This is the stem that presses a cleaning thread on the end of an LC fibre ferrule. Datum: the face on which its spring pushes, x forward, in mm.
- Alignment sleeve: 1.25 bore. The working face stands at x 23.6.
- Thread: 0.2 soft microfibre, out along one side, across the face, back along the other.
- Nozzle: bore 3.1, closing by a funnel from x 1.2 to a 1.5 throat at x 1.6; this stops the head going forward.
- Guide: bore 1.3, x 6.3 to 18.1 when in use.
- Buffer spring: 2.6 outside, 2.0 inside, 8 long fitted and 12 free, 3.4 N at most.
- Shaft behind the spring: a fork 1.0 wide, open at x −8, bottom at −17. It turns the head, which must be able to retreat 2.5.
- 200,000 a year.

The sleeve's 1.25 mm bore sets the stem at 1.2 mm. A V groove along each side takes the thread and leaves a 0.7 mm web. The thread still sits a few hundredths proud and squashes as it enters the sleeve. Across the face the groove is only 0.08 mm deep, so the thread stands 0.12 mm out and touches the glass before the plastic does.

Behind the stem a 1.9 mm land rests in the nozzle's funnel and centres the head. A 2.7 mm collar takes the spring and passes the 3.1 mm bore.

The tail is a flat bar, 0.9 x 1.4 mm, for the fork. At 14.5 mm it leaves exactly 2.5 mm to the fork's bottom, and it is longer than the free spring, so it is already in the fork when the spring starts to load.

Acetal in a micro-mould, parted along the axis, fills this shape. The gate sits on a flat of the collar, away from every sliding face.

CAD program (FreeCAD, mm):

```python
"""Head."""

import FreeCAD as App
import Part
from FreeCAD import Vector

THREAD_D = 0.2
WEB = 0.7
HEAD_D = 1.2  # enters the 1.25 sleeve of an LC adapter, IEC 61754-20
HEAD_OUT, COLLAR_D, COLLAR_L, COLLAR_FLAT, LAND_D, LAND_L, FACE_GROOVE = 5.5, 2.7, 1, 1.1, 1.9, 0.5, 0.08
TAIL_L, TAIL_T, TAIL_H = 14.5, 0.9, 1.4
GUIDE_SPRING = dict(wire=0.2, outer=2.5, active_coils=13, free_length=13, fitted_length=4)  # 0.3 to 0.8 N
NOZZLE_END = 172.5
GUIDE_L = 2
CUP_DEPTH = 0.7
SHANK_L = 10.5
THROAT_D = 1.5
THROAT_L = 0.7
SOCKET_X = NOZZLE_END - SHANK_L - GUIDE_SPRING["fitted_length"]
THROAT_X = SOCKET_X - THROAT_L
HEAD_X = THROAT_X - (LAND_D - THROAT_D) / 4 - LAND_L - COLLAR_L  # the head's land rests in the throat's funnel
TIP_X = NOZZLE_END + GUIDE_L - CUP_DEPTH + HEAD_OUT


def polygon_face(points):
    """Flat face inside the closed polygon through the points."""
    return Part.Face(Part.makePolygon(points + points[:1]))


def profile(points):
    """Half section about X through (x, diameter) points."""
    return polygon_face([Vector(x, d / 2, 0) for x, d in points])


length, land_x = TIP_X - HEAD_X, COLLAR_L + LAND_L
tail = [(0, 0.5), (-4, TAIL_H / 2), (1 - TAIL_L, TAIL_H / 2), (-TAIL_L, WEB / 2)]

part = profile([(0, 0), (0, COLLAR_D), (COLLAR_L - 0.2, COLLAR_D), (COLLAR_L, COLLAR_D - 0.4), (COLLAR_L, LAND_D), (land_x, LAND_D),
                (land_x + (LAND_D - HEAD_D) / 4, HEAD_D), (length - 0.15, HEAD_D), (length, HEAD_D - 0.3), (length, 0)]
               ).revolve(Vector(0, 0, 0), Vector(1, 0, 0), 360)
part = part.cut(
    Part.makeBox(COLLAR_L, COLLAR_D, 2 * COLLAR_D, Vector(0, COLLAR_FLAT, -COLLAR_D))
)  # room for the gate's scar

# The thread runs out in one groove, across the face in a shallow one, and back in the other
for way in (1, -1):
    groove = polygon_face([Vector(0, 0, way * WEB / 2), Vector(0, 0.7, way * 1.4), Vector(0, -0.7, way * 1.4)])
    part = part.cut(groove.extrude(Vector(length, 0, 0)))
part = part.cut(
    Part.makeCylinder(THREAD_D, HEAD_D, Vector(length + THREAD_D - FACE_GROOVE, 0, -HEAD_D / 2))
)

# Flat tail, long enough to stand in the shaft's fork while the spring is still free
outline = tail + [(x, -z) for x, z in reversed(tail)]
part = part.fuse(
    polygon_face([Vector(x, -TAIL_T / 2, z) for x, z in outline]).extrude(Vector(0, TAIL_T, 0))
)

result = part.removeSplitter()
Part.show(result)
```
